Loose leads lie close to the spinning nut behind a servo motor's resolver. Design a guard over the nut that goes on and off without tools. It also holds the small header of the winding's temperature sensor.

Datum is the resolver's front face, rearward positive. The resolver's body is 48 mm in diameter and ends at 26. A groove round it, 2 wide and 0.8 deep, starts at 20. On top a foot 8 wide ends at 20; use it to set the angle. It carries the resolver's own header and plug, which are 14 wide, start at 27 radius and reach back to 30. The nut turns within 14 radius up to 34, and the shaft's tail, 16 in diameter, ends at 36.8.

The header is 8 x 6 and clips into a panel 1.5 thick. Place it at 33 radius, 45° clockwise from the foot as seen from behind, with a way in for its leads from the side. The air there is near 115 °C. Stay short of 46. 6,000 a year.

A moulded cap in PA6-GF30 stands the heat, insulates, and has enough spring for snaps. The wall is about 1.5 mm, and the closed end leaves 3.7 mm behind the shaft's tail.

Three fingers, 9 mm wide and freed by slots 16 mm long, carry beads that drop into the resolver's groove. The beads stand 0.5 mm inside the body's surface, so they give way to a firm pull. A ledge inside meets the resolver's rear end, and between ledge and beads the guard can't slide. A notch 8.2 mm wide fits over the foot and sets the angle.

Beads are undercuts. A 4 mm window behind each lets the mould reach its back from the closed end, so the tool needs no slides. The windows' sides lean 3°, where the mould's halves shut on each other.

The ear lies at the mouth, on the parting line. Its opening is 8.2 x 6.2 mm for the header, with a 1.5 mm slit for the leads.

The part in FreeCAD (millimetres):

```python
"""Resolver guard. z = 0 is the mouth, 18 behind the resolver's front; -z is rearward and +y is up. The beads of three fingers snap into the resolver's groove, and a notch takes the foot of its header."""

import math
import FreeCAD as App
import Part
from FreeCAD import Vector

LEAD_IN = 0.5
SENSOR_PLUG = (2, 3, 0.64, 8, 6, 12, 9, (0,))
RESOLVER_BODY_D = 48
RESOLVER_L = 26
RESOLVER_GROOVE = (20, 2, 0.8)  # from its front, width, depth
RESOLVER_FOOT = (8, 6)  # carries its header, and clocks the guard: width, length
GUARD_T = 1.5
GUARD_FROM = 18  # behind the resolver's front
GUARD_L = 24
GUARD_TIP_D = 36
GUARD_BEAD = 0.6
GUARD_FINGER = (9, 16, 2)  # three of them: width, length, slot on each side
GUARD_WINDOW = 4  # in each finger, behind its bead
GUARD_SHUT_OFF = 3  # the lean of skirt and windows, where the mould's halves shut on each other
EAR_R = 33  # the guard's ear holds the sensor's header
EAR_ANGLE = 135
EAR_RIM = 3
EAR_SLIT = 1.5  # lets the sensor's leads in
SNAP_PLAY = 0.1

ORIGIN = Vector(0, 0, 0)
AXIS = Vector(0, 0, 1)


def lean(depth, angle):
    return depth * math.tan(math.radians(angle))


def half_section(points):
    """A closed outline of (radius, z) or (radius, z, corner radius), to be revolved. The first corner is sharp."""
    corners = [Vector(p[0], 0, p[1]) for p in points]
    edges = []
    last = corners[0]
    for i in range(1, len(points)):
        corner = corners[i]
        if len(points[i]) > 2:
            radius = points[i][2]
            before = (corners[i - 1] - corner).normalize()
            after = (corners[(i + 1) % len(corners)] - corner).normalize()
            half = before.getAngle(after) / 2
            start = corner + before * (radius / math.tan(half))
            end = corner + after * (radius / math.tan(half))
            middle = corner + (before + after).normalize() * (radius / math.sin(half) - radius)
            edges.append(Part.LineSegment(last, start).toShape())
            edges.append(Part.Arc(start, middle, end).toShape())
            last = end
        else:
            edges.append(Part.LineSegment(last, corner).toShape())
            last = corner
    edges.append(Part.LineSegment(last, corners[0]).toShape())
    return Part.Face(Part.Wire(edges))


def finger_sector(points):
    """A half section, revolved 30 degrees to each side of +x."""
    return half_section(points).rotated(ORIGIN, AXIS, -30).revolve(ORIGIN, AXIS, 60)


def radial_prism(x, points, length):
    """An outline of (y, z) at x, extruded along +x."""
    corners = [Vector(x, y, z) for y, z in points]
    return Part.Face(Part.makePolygon(corners + corners[:1])).extrude(Vector(length, 0, 0))


GUARD_SKIRT = RESOLVER_BODY_D / 2 + 0.1
GUARD_STOP = GUARD_FROM - RESOLVER_L
GUARD_NOTCH = (RESOLVER_FOOT[0] + 2 * SNAP_PLAY, RESOLVER_GROOVE[0] - GUARD_FROM + 2 * SNAP_PLAY)
GUARD_FINGERS = (60, 180, 300)
GUARD_OUTSIDE = [(GUARD_SKIRT + GUARD_T + lean(1 - GUARD_STOP, GUARD_SHUT_OFF), 0), (GUARD_SKIRT + GUARD_T, GUARD_STOP - 1, 2),
                 (GUARD_TIP_D / 2, -GUARD_L, 2.5), (0, -GUARD_L)]


def guard_window():
    """The mould reaches the back of a bead through it."""
    inner, top = GUARD_SKIRT - GUARD_BEAD - 0.25, GUARD_FROM - RESOLVER_GROOVE[0] - 1.4
    half, flare = GUARD_WINDOW / 2, lean(GUARD_L + top, GUARD_SHUT_OFF)
    window = finger_sector([(inner, top), (inner + 3.5, top - 2.8), (inner + 3.5, -GUARD_L), (inner - flare, -GUARD_L)])
    sides = radial_prism(0, [(half, top), (-half, top), (-half - flare, -GUARD_L), (half + flare, -GUARD_L)], 2 * GUARD_SKIRT)
    return window.common(sides)


skirt, stop, bead = GUARD_SKIRT, GUARD_STOP, GUARD_FROM - RESOLVER_GROOVE[0]
width, length, slot = GUARD_FINGER

# the window cuts the bead's back
finger = finger_sector([(skirt + 0.5, bead - 0.1), (skirt + 0.15, bead - 0.1), (skirt - GUARD_BEAD, bead - 1.4), (skirt - GUARD_BEAD, bead - 3),
                        (skirt + 0.5, bead - 3)])
finger = finger.common(Part.makeBox(2 * skirt, GUARD_WINDOW, 2 * length, Vector(0, -GUARD_WINDOW / 2, -length)))

# keeps the window's edge blunt where it cuts the cone
sill = finger_sector([(skirt - 0.5, stop - 2.5), (skirt - 2.7, stop - 2.5), (skirt - 2.8, stop - 6.5)])
sill = sill.common(Part.makeBox(2 * skirt, GUARD_WINDOW + slot, 2 * length, Vector(0, -(GUARD_WINDOW + slot) / 2, -length)))

slots = []
for y in ((width + slot) / 2, -(width + slot) / 2):
    slots.append(radial_prism(GUARD_TIP_D / 2, [(y + slot / 2 + 0.2, 0), (y - slot / 2 - 0.2, 0), (y - slot / 2, -length), (y + slot / 2, -length)], skirt))

along, across = SENSOR_PLUG[3:5]
window = guard_window()

section = half_section([(skirt + LEAD_IN, 0), *GUARD_OUTSIDE, (0, GUARD_T - GUARD_L), (GUARD_TIP_D / 2 - 1, GUARD_T - GUARD_L, 1),
                        (skirt - 0.9, stop - 2), (skirt - 0.8, stop), (skirt, stop), (skirt + 0.1, -LEAD_IN)])
# the revolution starts in a slot, which keeps its seam off the skirt
seam = GUARD_FINGERS[0] + math.degrees(math.asin((width + slot) / 2 / skirt))
guard = section.rotated(ORIGIN, AXIS, seam).revolve(ORIGIN, AXIS, 360)
guard = guard.fuse([s.rotated(ORIGIN, AXIS, angle) for angle in GUARD_FINGERS for s in (finger, sill)])
guard = guard.cut([s.rotated(ORIGIN, AXIS, angle) for angle in GUARD_FINGERS for s in (*slots, window)])
guard = guard.cut(Part.makeBox(GUARD_NOTCH[0], 2 * skirt, GUARD_NOTCH[1], Vector(-GUARD_NOTCH[0] / 2, 0, -GUARD_NOTCH[1])))

ear = Part.makeBox(EAR_R + across / 2 + EAR_RIM, along + 2 * EAR_RIM, GUARD_T, Vector(0, -along / 2 - EAR_RIM, -GUARD_T))
ear = ear.makeFillet(EAR_RIM, [e for e in ear.Edges if e.Length < EAR_RIM and e.CenterOfMass.x > EAR_R])
ear = ear.cut([
    Part.makeCylinder(skirt + 1, 3 * GUARD_T, Vector(0, 0, -2 * GUARD_T)),
    Part.makeBox(across + 2 * SNAP_PLAY, along + 2 * SNAP_PLAY, 3 * GUARD_T,
                 Vector(EAR_R - across / 2 - SNAP_PLAY, -along / 2 - SNAP_PLAY, -2 * GUARD_T)),
    Part.makeBox(across + EAR_RIM, EAR_SLIT, 3 * GUARD_T, Vector(EAR_R, -EAR_SLIT / 2, -2 * GUARD_T)),
])
guard = guard.fuse(ear.rotated(ORIGIN, AXIS, EAR_ANGLE)).removeSplitter()

result = guard
Part.show(result)
```
